Design the cover beside the drive wheel of a disinfection robot, two per robot, 400 a year. Heights are above the floor, and angles run from the panel's middle round the robot's axis. Upright strips at ±35° hold its edges in grooves between radii 209 and 212.8 mm, 1.2 mm of web apart, open at the bottom. In each strip waits an M3 thread at ±31°, 102 mm up.

Inside, the wheel reaches a radius of 204 mm. Outside, a band covers the lower edge up to 96 mm at the middle and 113 mm near the strips; at the screws its inner face has a radius of 213.5 mm. A scanner looks out above 257 mm, and the deck below it has its top at 252 mm. The cover is wiped with disinfectant, knocked by chairs, and gets stray UV-C light.

A plain curved sheet answers this, and at 400 a year a thermoforming tool pays where an injection mould wouldn't. It is 3 mm ABS with an outer radius of 212 mm, which leaves 0.8 mm of play in the grooves for paint and for the scatter of the formed wall. ABS takes knocks, and the paint keeps the stray UV-C off it.

The panel runs from 78 to 255 mm. Where the band is lowest, the panel still reaches 18 mm below its top edge, so no gap shows beside the wheel. The top hides the deck's edge and stays 2 mm below the scanner's view. Each side edge is trimmed by a flat cut: its outer corner ends 0.9 mm short of the seam's middle, clear of the web, and its inner corner 5.3 mm short.

The two screws sit under the band, where nobody sees them. The band passes only 1.5 mm outside the panel, and a button head is 1.65 mm high, so the holes are countersunk for flush heads. Without other bosses or ribs, the panel can be bowed out of its grooves for service.

CAD program (FreeCAD, mm):

```python
"""Side panel."""

import math
import FreeCAD as App
import Part
from FreeCAD import Vector

SKIRT_R, SKIRT_WALL, SKIRT_LOW, SKIRT_TOP = 212, 3, 78, 255
SEAM_ANGLE, SEAM_GAP = 55, 1.8
PANEL_SCREW_ANGLE = 4
PANEL_SCREW_Z = 102
CLEARANCE = {2.2: 2.5, 2.9: 3.2, 3: 3.4, 4: 4.5, 5: 5.5, 6: 6.6, 8: 9}
SMALL_SINK = 1.85  # heads of ISO 7046, in diameters


def around(r, angle):
    return r * math.sin(math.radians(angle)), -r * math.cos(math.radians(angle))


def on_drum(r, angle, z):
    """A point on the drum and the direction out of it."""
    return Vector(*around(r, angle), z), Vector(*around(1, angle), 0)


def panel_screws(half_angle):
    """Both screws of a skirt panel that faces -y."""
    return [on_drum(SKIRT_R, side * (half_angle - PANEL_SCREW_ANGLE), PANEL_SCREW_Z) for side in (-1, 1)]


def rod(d, z0, z1):
    return Part.makeCylinder(d / 2, abs(z1 - z0), Vector(0, 0, min(z0, z1)))


def countersunk(d, places, head, depth=12):
    """Countersunk clearance holes that run down from each place."""
    holes = []
    for point, out in places:
        holes.append(Part.makeCylinder(CLEARANCE[d] / 2, depth, point, -out))
        holes.append(Part.makeCone(head * d / 2, d / 2, (head - 1) * d / 2, point, -out))
    return holes


def skirt_body(inset, low, high):
    """The skirt's drum, inset from its outside."""
    return rod(2 * (SKIRT_R - inset), low, high)


def panel_edge(half_angle):
    """The y of a panel's two side edges."""
    return around(SKIRT_R, half_angle - math.degrees(SEAM_GAP / 2 / SKIRT_R))[1]


def skirt_panel(half_angle):
    body = skirt_body(0, SKIRT_LOW, SKIRT_TOP)
    body = body.cut(skirt_body(SKIRT_WALL, SKIRT_LOW - 1, SKIRT_TOP + 1))
    front = Part.makeBox(
        2 * SKIRT_R, SKIRT_R, SKIRT_TOP - SKIRT_LOW + 2,
        Vector(-SKIRT_R, panel_edge(half_angle) - SKIRT_R, SKIRT_LOW - 1),
    )
    body = body.common(front)
    for hole in countersunk(3, panel_screws(half_angle), head=SMALL_SINK):
        body = body.cut(hole)
    return body


panel = skirt_panel(90 - SEAM_ANGLE)

result = panel
Part.show(result)
```
